Design the wheel of a compound gear that must turn round a fixed post and a motor hood, with its own pinion above them. Heights are from the wheel's lowest allowed plane; radii from its axis.

- Driven by a hardened pinion: 11 teeth, module 0.3, 20°, shift +0.35, teeth up to 2.1 mm, axis 9.0 mm away. Reduction about 4.45:1, backlash 0.05 mm.
- Inside: the hood reaches radius 3.6 mm up to 1.4 mm; the post, radius 2.2 mm, up to 4.05 mm.
- Carried pinion: stub 4.23 mm across from 4.15 to 5.95 mm, with a shoulder above. Its foot alone may touch the post. Run-out within 0.02 mm.
- Outside: radius 7.8 mm free up to 2.1 mm, 5.6 mm above that. Another wheel passes at 6.35 mm.
- 140 mN·m at stall.
- 50,000 a year.

The toothed rim has to sit low and its hub high, so the wheel is shaped like a hat. The rim has 49 teeth, 15.09 mm across and 1.8 mm thick. The hat is 9.6 mm outside and 8.0 mm inside, which clears the hood by about 0.4 mm and the gear beside it by 0.8 mm.

The crown is 1.7 mm thick with a 4.2 mm hole. The pinion's stub is pressed in 0.03 mm tight from above, through a lead-in, and its foot stands 0.1 mm below the crown.

At stall the teeth carry about 20 N. In brass the contact pressure would be 0.418 × √(20 × 135,000 / (1.8 × 0.46)) = 755 MPa, enough to dent it. Tempered 42CrMo4 bears the roughly 930 MPa that steel on steel gives, and can still be cut. So the hat is turned, reamed and hollowed, then hobbed, with no hardening afterwards to distort the thin wall.

The part in build123d (millimetres):

```python
"""Second wheel. Hat-shaped, so that it stands over the motor pinion's hood."""

import math
from build123d import *

UP = (Align.CENTER, Align.CENTER, Align.MIN)
DOWN = (Align.CENTER, Align.CENTER, Align.MAX)
MESHES = {"motor": (0.3, 9, 47, 0.4), "first": (0.3, 11, 49, 0.35), "second": (0.4, 10, 35, 0.35), "third": (0.4, 14, 39, 0.45)}
PRESSURE_ANGLE = 20
BACKLASH = {"motor": 0.05, "first": 0.05, "second": 0.04, "third": 0.04}  # of each mesh; it comes off the wheel's teeth
WHEEL_D = {"first": 14.46, "second": 15.09, "third": 14.52, "output": 15.9}
WHEELS = {name: dict(module=MESHES[by][0], teeth=MESHES[by][2], shift=-MESHES[by][3], backlash=BACKLASH[by])
          for name, by in (("first", "motor"), ("second", "first"), ("third", "second"), ("output", "third"))}
END_PLAY, GEAR_GAP = 0.1, 0.35  # over and under the gears on each pin, and between wheels that pass each other
WHEEL_HOLE = {"first": 3.5, "second": 4.2, "third": 6.0}
HOLE_LEAD = 0.15
STUB_L = {"first": 1.1, "second": 1.8, "third": 2.2}
PINION_L = {"motor": 2.0, "first": 3.55, "second": 4.4, "third": 6.4}
FACE = {"first": 1.0, "second": 1.8, "third": 2.2, "output": 3.8}
FIRST_Z = 20.65  # underside of the first pinion
FIRST_WHEEL_Z = FIRST_Z + STUB_L["first"] - FACE["first"]
THIRD_Z = FIRST_Z + PINION_L["first"] + END_PLAY / 2
GEARS_TOP = THIRD_Z + PINION_L["third"]
SECOND_Z = GEARS_TOP - PINION_L["second"]
HAT_D, HAT_BORE, HAT_CROWN = 9.6, 8.0, 1.7
HAT_Z = FIRST_WHEEL_Z + FACE["first"] + GEAR_GAP
HAT_H = SECOND_Z + STUB_L["second"] - HAT_Z


def polar(radius, angle):
    return radius * math.cos(angle), radius * math.sin(angle)


def toothed(outside, module, teeth, shift, backlash):
    """An involute outline with a tooth on +x."""
    alpha, pitch_r = math.radians(PRESSURE_ANGLE), module * teeth / 2
    base, tip, root = pitch_r * math.cos(alpha), outside / 2, pitch_r - module * (1.25 - shift)
    thickness = module * (math.pi / 2 + 2 * shift * math.tan(alpha)) - backlash

    def half_angle(radius):
        roll = math.acos(min(base / radius, 1))
        return thickness / (2 * pitch_r) + math.tan(alpha) - alpha - math.tan(roll) + roll

    foot, step = base if base > root + 0.03 else root, 2 * math.pi / teeth
    flank = [(r, half_angle(r)) for r in (foot + share * (tip - foot) for share in (0, 0.12, 0.35, 0.68, 1))]
    edges = []
    for middle in (k * step for k in range(teeth)):
        rising, falling = ([polar(r, middle + side * a) for r, a in flank] for side in (-1, 1))
        before, after, following = (polar(root, middle + a) for a in (-flank[0][1], flank[0][1], step - flank[0][1]))
        arcs = [rising[:3], rising[2:], (rising[-1], polar(tip, middle), falling[-1]), falling[2:], falling[:3], (after, polar(root, middle + step / 2), following)]
        edges += [Edge.make_three_point_arc(*arc) for arc in arcs]
        if foot > root:
            edges += [Edge.make_line(before, rising[0]), Edge.make_line(falling[0], after)]
    face = Face(Wire(edges))
    return face if face.normal_at().Z > 0 else -face


hole = WHEEL_HOLE["second"] / 2
with BuildPart() as wheel:
    extrude(toothed(WHEEL_D["second"], **WHEELS["second"]), FACE["second"])
    Cylinder(HAT_D / 2, HAT_H, align=UP)
    chamfer(wheel.edges().sort_by(Axis.Z)[-1], 0.3)
    Cylinder(HAT_BORE / 2, HAT_H - HAT_CROWN, align=UP, mode=Mode.SUBTRACT)
    with Locations((0, 0, HAT_H)):
        Cylinder(hole, HAT_CROWN, align=DOWN, mode=Mode.SUBTRACT)
        Cone(hole, hole + HOLE_LEAD, HOLE_LEAD, align=DOWN, mode=Mode.SUBTRACT)

result = wheel.part
```
